This cover closes the lower nose of a floor-scrubbing robot and carries its bumper, two lights and two ultrasonic sensors; 2,000 are needed a year. From the floor, the centre line and a datum 306 mm behind the nose (y negative forwards), the body's plan runs through (0, −306), (±104, −298), (±196, −270), (±260, −217) and (±289, −130), flaring 2 % downwards from z 178; side doors begin at y −137.2, and a lidar slot lies above a line z = 191 + 0.05y. The frame holds four snap-in studs in rubber grommets, with M4-tapped seats at x ±125, y −284 and x ±210, y −242, all at z 60, the sensors need 20 mm holes square to the skin at x ±109, z 136, the lights shine through at x 194 to 279 each side, z 128 to 148, and a bonded bumper covers z 43 to 76 and sends a 3 mm lead inwards at x −70, z 60. It meets water, detergent and knocks at walking pace, and no fixings may show.

The curved skin, window edges and fixing wells come out of one mould, so I choose injection-moulded ABS with a 3.5 mm wall.

The top turns inwards as a shelf and forms the floor of the lidar slot. Its inside corner has a radius of half the wall, and its outer edge is eased. The ends stop at y −138, which leaves 0.8 mm to the doors.

Four drafted wells reach back to the frame's seats. Each has a 3 mm floor with a 4.5 mm hole. They open at z 60, so the bumper hides the screws. The studs are therefore screwed to the cover before the bumper is bonded on; the cover is then pressed onto the frame, and pulls off it with the bumper in place. The sprue stands at the same height on the centre line and is drilled out at 6 mm, like the hole for the bumper's lead; the bumper covers both.

The light windows taper along the mould's pull and need no slides. The sensor holes stand square to the curved skin, at a slant to the pull, so they are drilled in a jig. Resistance to knocks is to be tested.

The part in build123d (millimetres):

```python
"""Front band."""

import math
from functools import cache
from build123d import *

WAIST_Z, SHOULDER_Z, SKIRT_Z, SKIRT_FLARE = 178, 900, 42, 0.02
BODY = (((0, -306), (104, -298), (196, -270), (260, -217), (289, -130), (295, -18), (294, 88), (285, 190), (251, 266), (186, 317), (96, 335), (0, 338)),
        ((0, -257), (84, -250), (150, -220), (198, -163), (223, -90), (232, 0), (236, 104), (236, 201), (222, 272), (175, 311), (95, 324), (0, 326)))
LID = (((0, -256), (82, -249), (146, -221), (192, -165), (213, -92), (219, 0), (221, 104), (222, 203), (213, 273), (171, 309), (93, 320), (0, 322)),) * 2
ALL_ROUND = (-11, 11)
NOSE = (-5, 5)
WALL = 3.5
SHELF = (191, 0.05)
SLOT_CORNER_Y = -138
LIGHT_X, LIGHT_Z, LIGHT_H = (194, 279), 138, 20
BUMPER_LEAD = (-70, 60)  # (x, z) where the bumper's lead passes through this cover
SONAR_D = 18
FRONT_SONAR = (109, 136)
BAND_SCREWS = (((125, 60), -280), ((210, 60), -238))
SPRUE_HOLES = {"shell": (0, 632), "panel": (-48, 560), "band": (0, 62), "front": (0, 60), "station": (0, 285)}  # the sprues are drilled out here
WELL_FLOOR = 3
WELL_D = 9.5
STUD_SEAT = 4
SIDES = (1, -1)
X, Y, Z = Vector(1, 0, 0), Vector(0, 1, 0), Vector(0, 0, 1)
CUT = Mode.SUBTRACT
FAR = 1200


def point(axis, level, u, v):
    """A corner (u, v) of a sketch across that axis: (y, z) for X, (x, z) for Y, (x, y) for Z."""
    return Vector(level, u, v) if axis == X else Vector(u, level, v) if axis == Y else Vector(u, v, level)


def contour(axis, level, corners):
    """A closed outline through corners (u, v) or (u, v, radius)."""
    spots, runs, edges = [point(axis, level, *c[:2]) for c in corners], [], []
    for k, (here, corner) in enumerate(zip(spots, corners)):
        radius = corner[2] if len(corner) > 2 else 0
        back, on = (spots[k - 1] - here).normalized(), (spots[(k + 1) % len(spots)] - here).normalized()
        half = math.radians(back.get_angle(on)) / 2
        reach = radius / math.tan(half)
        runs.append((here + back * reach, radius and here + (back + on).normalized() * radius * (1 / math.sin(half) - 1), here + on * reach))
    for k, (start, middle, end) in enumerate(runs):
        if isinstance(middle, Vector):
            edges.append(Edge.make_three_point_arc(start, middle, end))
        if (end - runs[(k + 1) % len(runs)][0]).length > 1e-5:
            edges.append(Edge.make_line(end, runs[(k + 1) % len(runs)][0]))
    return Wire(edges)


def mirrored(half):
    """Corners for u > 0, completed by their mirror images."""
    return [*half, *((-c[0], *c[1:]) for c in reversed(half) if c[0])]


def both(spots):
    return [(side * s[0], *s[1:]) for s in spots for side in SIDES]


def pad(axis, start, end, corners, mode=Mode.ADD):
    """Extrudes an outline along the axis."""
    return extrude(Face(contour(axis, start, corners)), amount=end - start, dir=axis, mode=mode)


def taper(axis, start, first, end, last, mode=Mode.ADD):
    """A drafted pad from one outline to another."""
    return add(Solid.make_loft([contour(axis, start, first), contour(axis, end, last)], ruled=True), mode=mode)


def rod(axis, start, end, at, d, end_d=None, mode=Mode.ADD):
    """A round or drafted boss along the axis."""
    base = Plane(point(axis, start, *at), z_dir=axis * (end - start))
    return add(Solid.make_cone(d / 2, end_d / 2, abs(end - start), base) if end_d else Solid.make_cylinder(d / 2, abs(end - start), base), mode=mode)


def drilled(jig):
    """Holes (mouth, direction, diameter, depth) that are drilled in a jig."""
    add([Solid.make_cylinder(d / 2, depth, Plane(at, z_dir=way)) for at, way, d, depth in jig], mode=CUT)


def level(slope, y):
    return slope[0] + slope[1] * y


def edges_on(body, axis, height):
    """The edges that lie in a plane across the axis, or on a sloping edge."""
    wanted = lambda spot: level(height, spot.Y) if isinstance(height, tuple) else height
    return body.edges().filter_by(lambda edge: all(abs((edge @ s).dot(axis) - wanted(edge @ s)) < 0.01 for s in (0, 0.4, 0.8)))


def lowered(slope, drop):
    return slope[0] - drop, slope[1]


def hollowed(outside, room, jig=()):
    """A moulding: what the cavity forms, less what the core forms, less the holes drilled afterwards."""
    with BuildPart() as piece:
        add(outside)
        add(room, mode=CUT)
        if jig:
            drilled(jig)
    return piece.part


@cache
def plan_curve(half):
    """A closed cubic spline through a half plan and its mirror image: points and slopes."""
    spots = [complex(*p) for p in mirrored(half)]
    slopes, count = [0] * len(spots), len(spots)
    for _ in range(30):
        slopes = [(3 * (spots[(k + 1) % count] - spots[k - 1]) - slopes[k - 1] - slopes[(k + 1) % count]) / 4 for k in range(count)]
    return spots, slopes


def skin_point(t, z, inset=0, plans=BODY):
    """Point and outward direction at place t of the plan (0 the nose, 11 the tail) and height z."""
    share, k, s = max(z - WAIST_Z, 0) / (SHOULDER_Z - WAIST_Z), math.floor(t), t % 1
    spot = way = 0
    for half, weight in zip(plans, (1 - share, share)):
        spots, slopes = plan_curve(half)
        a, b, p, q = spots[k % 22], spots[(k + 1) % 22], slopes[k % 22], slopes[(k + 1) % 22]
        spot += weight * ((1 + 2 * s) * (1 - s) ** 2 * a + s * (1 - s) ** 2 * p + s * s * (3 - 2 * s) * b + s * s * (s - 1) * q)
        way += weight * (6 * s * (s - 1) * (a - b) + (1 - s) * (1 - 3 * s) * p + s * (3 * s - 2) * q)
    out = -1j * way / abs(way)
    spot += out * (SKIRT_FLARE * max(WAIST_Z - z, 0) * (plans != LID) - inset)
    return Vector(spot.real, spot.imag, z), Vector(out.real, out.imag, 0)


def on_skin(z, x=None, y=None, inset=0, plans=BODY):
    """Point and normal of the skin: on the front at x, or on the left side at y."""
    low, high = (-5, 5) if y is None else (0, 11)
    for _ in range(40):
        t = (low + high) / 2
        spot, out = skin_point(t, z, inset, plans)
        low, high = (t, high) if (spot.X < x if y is None else spot.Y < y) else (low, t)
    return spot, Z.cross(out).cross(skin_point(t, z + 1, inset, plans)[0] - spot).normalized()


def ring_poles(inset, height, drop, plans):
    """The skin's outline at a height, or on a sloping edge: four poles for each stretch of the plan."""
    slope = height if isinstance(height, tuple) else (height, 0)

    def spot(t):
        found = skin_point(t, slope[0], inset, plans)[0]
        for _ in range(4):
            found = skin_point(t, level(slope, found.Y) - drop, inset, plans)[0]
        return Vector(found.X, found.Y, level(slope, found.Y) - drop)

    knots = [(spot(t), (spot(t + 0.01) - spot(t - 0.01)) / 0.06) for t in range(-11, 12)]
    return [(a, a + p, b - q, b) for (a, p), (b, q) in zip(knots, knots[1:])]


def ring(inset, height, drop=0, plans=BODY, span=ALL_ROUND):
    """That outline as a wire; a span of it is closed by its chord."""
    arcs = [Edge.make_bezier(*p) for p in (ring_poles(inset, height, drop, plans) * 2)[span[0] + 11:span[1] + 11]]
    return Wire(arcs if span == ALL_ROUND else [*arcs, Edge.make_line(arcs[-1] @ 1, arcs[0] @ 0)])


def well_bore(axis, at, foot, mouth, d=WELL_D, hole=4.5):
    """The inside of a screw well, with the hole in its floor; foot is where it lands on the frame."""
    way = math.copysign(1, mouth - foot)
    rod(axis, foot + way * WELL_FLOOR, mouth, at, d, d + abs(mouth - foot) * 0.03, CUT)
    rod(axis, foot - way, foot + way * (WELL_FLOOR + 1), at, hole, mode=CUT)


def well_wall(axis, at, foot, mouth, d=WELL_D):
    rod(axis, foot, mouth, at, d + 4.5, d + 4.5 + abs(mouth - foot) * 0.03, CUT)


def sonar_seats(z, inset=0, sides=SIDES, **where):
    spot, out = on_skin(z, inset=inset, **where)
    return [(Vector(side * spot.X, spot.Y, spot.Z), Vector(side * out.X, out.Y, out.Z)) for side in sides]


FRONT_SONARS = sonar_seats(FRONT_SONAR[1], x=FRONT_SONAR[0])


def sonar_holes(seats):
    return [(spot + out * 2, -out, SONAR_D + 2, 9) for spot, out in seats]


def light_outline(grow, side=1):
    (inner, outer), half = LIGHT_X, LIGHT_H / 2 + grow
    corners = [(inner - grow, LIGHT_Z - half, half - 0.5), (outer + grow / 4, LIGHT_Z - half, 4), (outer + grow / 4, LIGHT_Z + half, 4), (inner - grow, LIGHT_Z + half, half - 0.5)]
    return [(side * x, z, r) for x, z, r in corners]


def slot_wall(back):
    """The swept-back wall of the lidar slot in plan, moved back by so much; all that lies behind it."""
    return mirrored([(300, 400), (300, SLOT_CORNER_Y + 3 + back), (46 + back / 2, -243 + back, 9 - back / 2), (26 + back / 2, -222 + back, 22)])


def front_band_form():
    with BuildPart() as outside:
        add(Solid.make_loft([ring(0, 20, span=NOSE), *(ring(inset, SHELF, drop, span=NOSE) for inset, drop in ((0, 4), (1.2, 1.2), (4, 0)))], ruled=True))
        for side in SIDES:
            taper(Y, -300, light_outline(0.8, side), -140, light_outline(-0.8, side), CUT)
        for at, foot in BAND_SCREWS:
            for spot in both([at]):
                well_bore(Y, spot, foot - STUD_SEAT, -310)
    with BuildPart() as room:
        add(Solid.make_loft([ring(WALL, 10), ring(WALL, SHELF, WALL)], ruled=True))
        fillet(edges_on(room, Z, lowered(SHELF, WALL)), WALL / 2)
        for at, foot in BAND_SCREWS:
            for spot in both([at]):
                well_wall(Y, spot, foot - STUD_SEAT, -309)
        pad(Z, 150, 300, slot_wall(7))
        pad(X, -FAR, FAR, [(-400, -100), (-400, SKIRT_Z - 2), (SLOT_CORNER_Y, SKIRT_Z + 0.5), (SLOT_CORNER_Y, 300), (500, 300), (500, -100)])
    return outside.part, room.part


FRONT_JIG = [*sonar_holes(FRONT_SONARS), *((point(Y, -311, *at), Y, 6, 13) for at in (SPRUE_HOLES["front"], BUMPER_LEAD))]  # the bumper covers the last two

result = hollowed(*front_band_form(), FRONT_JIG)
```
